In the steering of a driverless tractor, this part turns a ring gear of module 2 with 110 teeth, 20° pressure angle and 20 mm face width, hardened to 34 HRC and greased, at 142 mm centres. It sits on a reducer shaft of 22 mm with a 6 × 6 × 32 mm key; measured up from the gear's lower face, the shaft's shoulder is at 35 mm and its end at -1 mm, with an M8 thread for a washer and screw. A bearing of 105 mm radius about the gear's axis begins 22 mm above that face. The torque here is 38 N m rated and 87 N m at peak, back and forth; 150 a year.

Centres of 142 mm with module 2 leave 2 × 142/2 − 110 = 32 teeth, 64 mm across the pitch circle and 68 mm over the tips. The peak torque pushes with 87/0.032 = 2.7 kN. Over 20 mm of face that bends the teeth with about 190 MPa.

These teeth meet the gear's more than three times as often as each of those works, so they must be the harder ones. I turn and hob the part from 16MnCr5, case-harden it and grind the bore.

The teeth are 24 mm wide, 2 mm more than the gear on each side, so height errors cost no contact. They end level with the bearing's lower face, and their tips stay 3 mm outside its rim. Above them a 40 mm hub reaches up to the shaft's shoulder. The whole part is 37 mm long and ends 1 mm below the shaft, so the washer clamps the pinion and not the shaft. The teeth are cut 0.1 mm thin for backlash.

CAD program (CadQuery, mm):

```python
"""Pinion. Its hub bears on the shoulder of the reducer's shaft. z = 0 is the pinion's lower face, 2 mm below the ring gear's."""

import math
import cadquery as cq


def sin(a):
    return math.sin(math.radians(a))


def cos(a):
    return math.cos(math.radians(a))


def polar(r, a):
    return r * cos(a), r * sin(a)


PLATE_T = 15
BRIDGE_Z = 294
MODULE = 2
PINION_TEETH = 32
BACKLASH = 0.1
SLEW = (90, 210, 25)
SLEW_SEAT = 3
SLEW_Z = BRIDGE_Z + SLEW_SEAT - SLEW[2]
GEAR_W = 20
GEAR_HUB = (134, 2)
GEAR_Z = SLEW_Z - GEAR_HUB[1] - GEAR_W
PINION_W, PINION_HUB, PINION_BORE, PINION_KEY = 24, 40, 22, (6, 32, 3.5, 2.8)  # DIN 6885: width, length, depth in shaft and in hub
DRIVE_TOP = BRIDGE_Z + PLATE_T
GEARBOX_NECK = (30, 20)
GEARBOX_SEAT = 4
GEARBOX_Z = DRIVE_TOP - GEARBOX_SEAT


def turned(profile):
    """A solid of revolution about z from (diameter, z) corners."""
    return (
        cq.Workplane("XZ")
        .polyline([(d / 2, z) for d, z in profile])
        .close()
        .revolve(360, (0, 0, 0), (0, 1, 0))
    )


PINION_Z = GEAR_Z + (GEAR_W - PINION_W) / 2


def gear_outline(teeth, backlash):
    """Involute teeth of 20 degrees, the first on +x."""
    pitch = MODULE * teeth / 2
    base, root, tip = pitch * cos(20), pitch - 1.25 * MODULE, pitch + MODULE
    involute = lambda r: math.degrees(math.sqrt(r * r - base * base) / base - math.acos(base / r))
    half = lambda r: 90 / teeth - math.degrees(backlash / 2 / pitch) + involute(pitch) - involute(max(r, base))
    low = max(root, base)
    mid = (low + tip) / 2
    outline = cq.Workplane("XY").moveTo(*polar(root, -half(low)))
    for k in range(teeth):
        a = k * 360 / teeth
        if k > 0:
            outline = outline.lineTo(*polar(root, a - half(low)))
        if low > root:
            outline = outline.lineTo(*polar(low, a - half(low)))
        outline = (
            outline.threePointArc(polar(mid, a - half(mid)), polar(tip, a - half(tip)))
            .lineTo(*polar(tip, a + half(tip)))
            .threePointArc(polar(mid, a + half(mid)), polar(low, a + half(low)))
        )
        if low > root:
            outline = outline.lineTo(*polar(root, a + half(low)))
    return outline.close()


def keyway(bore, key, length):
    """Through a hub, on +x."""
    return cq.Workplane("XY").box(bore / 2 + key[3], key[0], length, centered=(False, True, False))


PINION_LEN = GEARBOX_Z - GEARBOX_NECK[1] - PINION_Z
PINION_BOSS = [
    (PINION_BORE, PINION_LEN - 1),
    (PINION_BORE + 2, PINION_LEN),
    (PINION_HUB - 2, PINION_LEN),
    (PINION_HUB, PINION_LEN - 1),
    (PINION_HUB, PINION_W + 2),
    (PINION_HUB + 4, PINION_W),
    (PINION_BORE, PINION_W),
]

result = (
    gear_outline(PINION_TEETH, BACKLASH)
    .extrude(PINION_W)
    .union(turned(PINION_BOSS))
    .cut(cq.Workplane("XY").circle(PINION_BORE / 2).extrude(PINION_LEN))
    .cut(keyway(PINION_BORE, PINION_KEY, PINION_LEN))
)
```
